Inside a hand shower's dry head, this part takes water from a tube to a turning port plate. z runs back from the face's rim on the head's axis; the handle is toward -y.

- Tube: enters at y = -29, z = 19.9, rising 14 degrees toward the axis; 9.9 mm, then a 7.6 mm nose with a 1.5 mm O-ring, 7.3 mm deep in all.
- Port plate: face at z = 12.8, rim 35.2 mm with a 1.5 mm O-ring at z = 11.6; 8 mm hub to z = 22.5 with an 8 x 1.5 O-ring. A 12 mm washer, screwed on the hub's end, turns on this part and holds the plate.
- Sprung rubber cup: 10.2 mm, at y = -12.5, pressing on the plate; spring seat at z = 18.4.
- Two 7.5 mm bosses at x = ±26, y = 4, ending at z = 15.3, take 3.5 mm screws. Their spacing scatters by 0.25 mm.

Room: z = 29.5 within 20 mm of the axis. Pressure 5 bar; leakage past the cup must not reach the head. Our mould slides move only square to the opening. 40,000 a year.

This one ABS moulding keeps the supply pressure out of the dry head. A slide forms the 5.4 mm duct, square to the pull. The tube's socket leans 14 degrees, which no slide can draw, so it is drilled afterwards: 10 mm across and 7.8 mm deep, with a bevelled mouth for the O-ring.

The duct ends above a 10.3 mm bore in which the cup floats. At 5 bar that bore sees 83 mm² x 0.5 = 42 N. It pushes the housing back and the plate forward, and the hub's washer ties the two together, so none of it pulls straight on the screws. The tube's socket sees 78.5 mm² x 0.5 = 39 N, nearly square to the screws, which the seats on the bosses take.

Both loads also tip the housing's tube end back, since the cup stands 12.5 mm off the hub and the tube's thrust passes 12 mm behind the seats: at most 42 x 12.5 + 39 x 12 = 993 Nmm. The two screws stand on one line across the head, so they hold this only against the bosses' edges, 3.75 mm off: 993 / 3.75 = 265 N, or 132 N each. The ears pass it on, and a pressure test of the housing on its screws must still show that they hold.

Water that slips past the cup while the plate turns is caught by a skirt, 37.8 mm inside, that closes on the plate's rim ring. The hub's ring sits in a 10.3 mm recess. Between the two seals the water can only leave through the plate's ports.

Two ears, 2 mm thick, seat on the bosses. One seat is round and locates the housing; the other, with its screw hole, is a slot 0.8 mm longer than wide, which takes up the scatter.

The part in OpenSCAD (millimetres):

```openscad
// Valve housing.

$fn = 96;
eps = 0.01;

DRAFT = 0.6;
LEAD = 0.5;  // 30 degree lead-in for an O-ring
LEAD_WIDTH = 0.3;
GROOVE = 2;  // for O-rings of 1.5 cord
HANDLE_ANGLE = 14;
HANDLE = [0, -177, -17];
INTAKE_D = 10;
INTAKE_MOUTH = 152.5;
INTAKE = 7.8;
DUCT_D = 5.4;
DUCT_Z = 21.9;
PORT_R = 12.5;
SKIRT_Z = 10.6;
SEAT_Z = 12.8;
CATCH_Z = 13.3;
CATCH_D = 37.8;
SEAL_D = 10.2;
SEAL_BORE = 6;
SEAL_ROOF = 18.4;
HUB_D = 8;
HUB_TOP = 22.5;
HUB_GLAND_D = 10.3;
HOUSING_TOP = 15.3;
FIXINGS = [[-26, 4], [26, 4]];
FIXING_D = 7.5;
FIXING_SLOT = 0.8;

// What a drafted face leans in over a length.
function taper(length, draft = DRAFT) = abs(length) * tan(draft);

// Revolves a half section of [radius, height] points about the z axis.
module turned(points) {
    rotate_extrude() polygon(points);
}

// A round boss or hole that is d across at its start and narrows by the draft.
module peg(d, start, end, draft = 0) {
    translate([0, 0, start])
        cylinder(h = end - start, r1 = d / 2, r2 = d / 2 - taper(end - start, draft));
}

// A blind hole with the drill's point.
module drilled(d, depth) {
    turned([[0, -eps], [d / 2, -eps], [d / 2, depth], [0, depth + 0.3 * d]]);
}

// A round or slotted prism at a fixing.
module fixing(spot, slot, d, start, end) {
    translate([spot.x, spot.y, start])
        linear_extrude(end - start)
            hull()
                for (side = [-1, 1])
                    translate([side * slot / 2, 0]) circle(d = d);
}

module at_port() {
    translate([0, -PORT_R, 0]) children();
}

// At the intake's mouth, with z running into the housing.
module at_mouth() {
    translate(HANDLE)
        rotate([90 - HANDLE_ANGLE, 0, 180])
            translate([0, 0, INTAKE_MOUTH]) children();
}

// The round top with an ear at each fixing
module flange() {
    r = CATCH_D / 2 + 1.8;
    ear = (FIXING_D + 5) / 2;
    height = HOUSING_TOP - CATCH_Z;
    lean = taper(height, 1);
    translate([0, 0, CATCH_Z]) {
        cylinder(h = height, r1 = r, r2 = r - lean);
        hull()
            for (spot = FIXINGS)
                translate(spot) cylinder(h = height, r1 = ear, r2 = ear - lean);
    }
}

module intake_boss() {
    boss = INTAKE_D / 2 + 1.9;
    intersection() {
        at_mouth()
            linear_extrude(INTAKE + 3) {
                circle(r = boss);
                polygon([[boss, 0], [-boss, 0], [-boss - 0.2, -12], [boss + 0.2, -12]]);
            }
        translate([-50, -50, CATCH_Z]) cube([100, 100, 50]);
    }
}

// Its inner edge is bevelled where an O-ring enters.
module skirt() {
    r = CATCH_D / 2;
    turned([
        [r + LEAD_WIDTH, SKIRT_Z],
        [r + 1.8, SKIRT_Z],
        [r + 1.8, CATCH_Z + eps],
        [r, CATCH_Z + eps],
        [r, SKIRT_Z + LEAD]
    ]);
}

module seal_boss() {
    at_port()
        turned([
            [0, HOUSING_TOP - eps],
            [SEAL_D / 2 + 2, HOUSING_TOP - eps],
            [SEAL_D / 2 + 1.9, SEAL_ROOF + 1.8],
            [SEAL_BORE / 2 + 2.2, SEAL_ROOF + 1.8],
            [SEAL_BORE / 2 + 2.1, DUCT_Z + 5],
            [0, DUCT_Z + 5]
        ]);
}

module rib() {
    size = [DUCT_D + 4.4, 9];
    height = DUCT_Z + 5 - HOUSING_TOP + eps;
    lean = 2 * taper(height);
    translate([0, -PORT_R - 4.5, HOUSING_TOP - eps])
        linear_extrude(height, scale = [1 - lean / size.x, 1 - lean / size.y])
            square(size, center = true);
}

// From the tube's socket, which it cores, to the room over the port seal
module duct() {
    translate([0, 0, DUCT_Z]) rotate([90, 0, 0]) peg(DUCT_D, PORT_R, 40, -DRAFT);
    translate([0, 0, DUCT_Z - 1.1]) rotate([90, 0, 0]) peg(INTAKE_D - 2.4, 22, 40, -DRAFT);
}

// Carries the hub and the port seal; its skirt catches what passes the seal between two sprays
module valve_housing_moulding() {
    slots = [0, FIXING_SLOT];  // a round seat locates it, and a slotted one takes up the scatter between the body's bosses
    difference() {
        union() {
            intake_boss();
            flange();
            skirt();
            for (i = [0, 1])
                fixing(FIXINGS[i], slots[i], FIXING_D + 2.6, HOUSING_TOP - eps, HOUSING_TOP + 1.5);
            peg(HUB_D + 5.5, HOUSING_TOP - eps, HUB_TOP, DRAFT);
            seal_boss();
            rib();
        }
        for (i = [0, 1]) {
            fixing(FIXINGS[i], slots[i], FIXING_D + 0.15, HOUSING_TOP, HOUSING_TOP + 1.5 + eps);
            fixing(FIXINGS[i], slots[i], 3.8, CATCH_Z - eps, HOUSING_TOP + eps);
        }
        peg(HUB_D + 0.25, SEAT_Z, HUB_TOP + eps, DRAFT);
        peg(HUB_GLAND_D, CATCH_Z - eps, CATCH_Z + GROOVE);
        at_port() {
            peg(SEAL_D + 0.1, CATCH_Z - eps, SEAL_ROOF, DRAFT);
            peg(SEAL_BORE + 0.4, SEAL_ROOF - eps, DUCT_Z + 3, DRAFT);
        }
        duct();
    }
}

difference() {
    valve_housing_moulding();
    at_mouth() {
        drilled(INTAKE_D, INTAKE);
        turned([[0, -eps], [INTAKE_D / 2 + 0.5 + eps, -eps], [0, INTAKE_D / 2 + 0.5]]);
    }
}
```
